Two of these shafts sit in each robot wrist. Each joins a small mitre gear to a spur gear and turns at up to 3,500 rpm in grease, with 24 N m at the peak, reversing.

Distances along the shaft, from the point where the mitre gears' axes cross:

- Mitre gear: bore 12 mm, 4 mm keyway, 14 to 32 mm, pressed on. Behind it goes a 0.5 mm shim that sets the backlash. Its teeth push sideways with up to 1.3 kN at 19 mm.
- Ball bearings 6202 (15 × 35 × 11 mm) at 36 to 47 and 115 to 126 mm. The first takes the mitre's thrust, away from the crossing.
- A 6 mm spacer, then the spur gear: bore 15.04 mm, 5 mm keyway, 132 to 152 mm. It must come off for service.
- A cover closes the room at 161 mm.

600 a year.

The stack of parts sets the steps. A 19 mm collar from 32.5 to 36 mm stands between shim and first bearing, and it passes the mitre's thrust to the bearing's inner ring. From there one ground seat of 15.01 mm runs to 152 mm and takes both bearings, the spacer and the spur gear. A circlip in a 14.3 mm groove holds the stack, so the gear comes off once the clip is out. The shaft ends at 157 mm, 4 mm short of the cover.

The 12 mm end is the weak one. Its keyway is 2.5 mm deep and leaves a 9.5 mm circle, which sees 16 × 24,000 / (π × 9.5³) = 143 MPa in shear at the peak, with bending from the overhung gear on top. That calls for 42CrMo4, bought quenched and tempered, so nothing has to be hardened and straightened afterwards.

The shaft is turned against a tailstock, both keyways are milled, and the seats are ground last.

The model, in CadQuery:

```python
"""Cross shaft."""

import cadquery as cq

KEYS = {4: (4, 2.5, 1.8), 5: (5, 3, 2.3), 6: (6, 3.5, 2.8), 8: (7, 4, 3.3), 10: (8, 5, 3.3)}

TIGHT = 0.012
KEY_FIT = 0.02
TRANSFER_GEAR_START, TRANSFER_GEAR_END = 132, 152


def cut_keyseat(shaft, diameter, width, length, z):
    """A closed keyway in a shaft."""
    floor = cq.Plane(origin=(diameter / 2 - KEYS[width][1], 0, z), xDir=(0, 0, 1), normal=(1, 0, 0))
    return shaft.cut(cq.Workplane(floor).slot2D(length, width - KEY_FIT).extrude(width))


SHRINK = 0.02
SMALL_MITRE_FRONT, SMALL_MITRE_BACK = 14, 32
SMALL_MITRE_BORE, SMALL_MITRE_KEY = 12, 4
SHIM = 0.5  # behind each mitre; its thickness is picked at assembly to set the backlash
SLEEVE_START = 36


def make_cross_shaft():
    edge = 0.5
    start, shoulder, end = SMALL_MITRE_FRONT, SMALL_MITRE_BACK + SHIM, TRANSFER_GEAR_END + 5
    mitre_seat = (SMALL_MITRE_BORE + SHRINK) / 2
    collar = 19 / 2
    gear_seat = (15 + TIGHT) / 2
    groove = 14.3 / 2
    tip = 15 / 2
    shaft = (
        cq.Workplane("XZ")
        .polyline([
            (0, start),
            (mitre_seat - edge, start),
            (mitre_seat, start + edge),
            (mitre_seat, shoulder),
            (collar - edge, shoulder),
            (collar, shoulder + edge),
            (collar, SLEEVE_START - edge),
            (collar - edge, SLEEVE_START),
            (gear_seat, SLEEVE_START),
            (gear_seat, TRANSFER_GEAR_END),
            (groove, TRANSFER_GEAR_END),
            (groove, TRANSFER_GEAR_END + 1.1),
            (tip, TRANSFER_GEAR_END + 1.1),
            (tip, end - edge),
            (tip - edge, end),
            (0, end),
        ])
        .close()
        .revolve(360, (0, 0, 0), (0, 1, 0))
    )
    shaft = cut_keyseat(shaft, SMALL_MITRE_BORE, SMALL_MITRE_KEY, 14, 23)
    return cut_keyseat(shaft, 15, 5, 18, (TRANSFER_GEAR_START + TRANSFER_GEAR_END) / 2)


result = make_cross_shaft()
```
